Plastic pellets fall through a slanted chute into the barrel of an extruder on a robot's wrist. If the barrel is hot there, they stick. This part surrounds the barrel at that point.

Heights are from where the chute's axis meets the barrel's, angles from the chute's side:
- Barrel 59.5 mm in diameter, upright; its flange is 172 mm above. A heater at 250 °C starts 180 mm below.
- Chute 38 mm in diameter, 42.8° from the barrel's axis.
- Keep the throat under 40 °C with water at 20 °C, 1 l/min, through two M14×1.5 elbows on top.
- A heat shield, 110 mm outside and 107 mm inside, reaches up to −30. It is held by three M4 screws at −40, at 30°, 150° and 270°.
- A 10 mm conduit of heater leads passes down at 90°.
- It must be removable from the barrel. 12 a year.

Heat creeps up the barrel wall: 42 W/mK × 0.00207 m² × 210 K / 0.13 m is about 140 W. One litre of water a minute carries that off with a rise of 2 K, so the real task is contact, and aluminium 6061 spreads the cold well.

It is turned from hollow bar, 110 mm in diameter and 155 mm long, and slides on to the barrel with 0.05 mm of play, which thermal paste fills. Two M8 set screws opposite the chute hold it. The chute's 38.5 mm port is drilled at its slant.

Two ways are drilled 128 mm down from the top, with about 4 mm of metal to the barrel. A 9 mm cross hole from the side joins them at the bottom and is plugged, so water goes down one and up the other without any welding. The lower 20 mm is stepped to 106.6 mm for the shield. A 16 mm hole takes the leads through, and two grooves ring the top.

The model, in CadQuery:

```python
"""Feed jacket. Takes the chute and carries the heat shield. Water runs down one drilled way and up the other, and keeps the throat under 40 C.
The axes of chute and barrel meet at z = -285, so the brief's heights are z + 285; the chute lies toward +x."""

import math
import cadquery as cq


def polar(radius, angle):
    return radius * math.cos(math.radians(angle)), radius * math.sin(math.radians(angle))


PITCH = {3: 0.5, 4: 0.7, 5: 0.8, 6: 1, 8: 1.25, 10: 1.5, 12: 1.75, 14: 1.5, 16: 2, 18: 1, 20: 2.5, 24: 3, 32: 1.5, 35: 1.5, 36: 2}
SLIP = 0.05
PLUG_M = 14
PLUG_SEAT = 20
BARREL_D = 59.5
JACKET_D, JACKET_ENDS, FEED_Z, CHUTE = 110, (-335, -180), -285, (38, 2)
WATER_XS = (-13, 9)
WATER_Y = -39
WATER_DEPTH = 128
WATER_PLUG_X = 26
SHIELD_WALL, SHIELD_ENDS, SHIELD_SCREW_Z, LEAD_HOLE = 1.5, (-850, -315), -325, ((0, 41), 16)
SHELF_Z = -80
CHAMBER_X = 190


def at_x(x, y=0, z=0):
    """A plane across x; points on it are (y, z)."""
    return cq.Plane((x, y, z), (0, 1, 0), (1, 0, 0))


def at_z(z, x=0, y=0):
    return cq.Plane((x, y, z), (1, 0, 0), (0, 0, 1))


def radial(angle, radius, z):
    """A plane on the side of an upright round piece."""
    return cq.Plane((*polar(radius, angle), z), (0, 0, 1), (*polar(1, angle), 0))


def turn(profile, plane):
    """Revolves corners (diameter, height) about the plane's normal."""
    half = cq.Workplane(cq.Plane(plane.origin, plane.xDir, plane.yDir * -1))
    return half.polyline([(d / 2, h) for d, h in profile]).close().revolve(360, (0, 0, 0), (0, 1, 0))


def tap(plane, m, depth):
    """Blind threads, with the tap drill two pitches deeper."""
    core, floor = m - PITCH[m], depth + 2 * PITCH[m]
    return turn([(0, 0), (m, 0), (m, -depth), (core, -depth), (core, -floor), (0, -floor - 0.3 * core)], plane)


def oil_port(plane, depth):
    """A spot face and thread for a water elbow, and the drilled way below it."""
    core = PLUG_M - PITCH[PLUG_M]
    return turn([(0, 8), (PLUG_SEAT, 8), (PLUG_SEAT, 0), (PLUG_M, 0), (PLUG_M, -12), (core, -12), (core, -depth), (0, -depth - 0.3 * core)], plane)


CHUTE_AXIS = cq.Plane((0, 0, FEED_Z), (0, 1, 0), (CHAMBER_X, 0, SHELF_Z - FEED_Z))
SHIELD_SCREWS = [radial(angle, JACKET_D / 2, SHIELD_SCREW_Z) for angle in (30, 150, 270)]
JACKET_SCREWS = [radial(180, JACKET_D / 2, z) for z in (-300, -260)]
FIN_GROOVES = [JACKET_ENDS[1] - 10 * k for k in range(1, 3)]
WATER_WAYS = [(x, WATER_Y) for x in WATER_XS]
WATER_PLUG, CROSS_WAY = at_x(WATER_PLUG_X, WATER_Y, JACKET_ENDS[1] - WATER_DEPTH + 8), (9, WATER_PLUG_X - WATER_XS[0])

(low, high), spigot, (d, depth) = JACKET_ENDS, JACKET_D - 2 * SHIELD_WALL - 0.4, CROSS_WAY
jacket = (
    turn([(BARREL_D + SLIP, low), (spigot, low), (spigot, SHIELD_ENDS[1]), (JACKET_D, SHIELD_ENDS[1]), (JACKET_D, high),
          (BARREL_D + SLIP, high)], at_z(0))
    .faces("<Z or >Z").edges().chamfer(1)
)
for z in FIN_GROOVES:
    jacket = jacket.cut(cq.Workplane(at_z(z)).circle(JACKET_D / 2).circle(JACKET_D / 2 - 5).extrude(5))
jacket = jacket.cut(cq.Workplane(CHUTE_AXIS).circle((CHUTE[0] + 0.5) / 2).extrude(120))
for at in WATER_WAYS:
    jacket = jacket.cut(oil_port(at_z(high, *at), WATER_DEPTH))
jacket = (
    jacket
    .cut(cq.Workplane(WATER_PLUG).circle(PLUG_SEAT / 2).extrude(JACKET_D / 2 - WATER_PLUG_X))
    .cut(tap(WATER_PLUG, PLUG_M, 11))
    .cut(turn([(0, 0), (d, 0), (d, -depth), (0, -depth - 0.3 * d)], WATER_PLUG))
    .cut(cq.Workplane(at_z(high, *LEAD_HOLE[0])).circle(LEAD_HOLE[1] / 2).extrude(low - high))
)
for plane in SHIELD_SCREWS:
    jacket = jacket.cut(tap(plane, 4, 12))
for plane in JACKET_SCREWS:
    jacket = jacket.cut(cq.Workplane(plane).circle(8 / 2).extrude(-30))

result = jacket
```
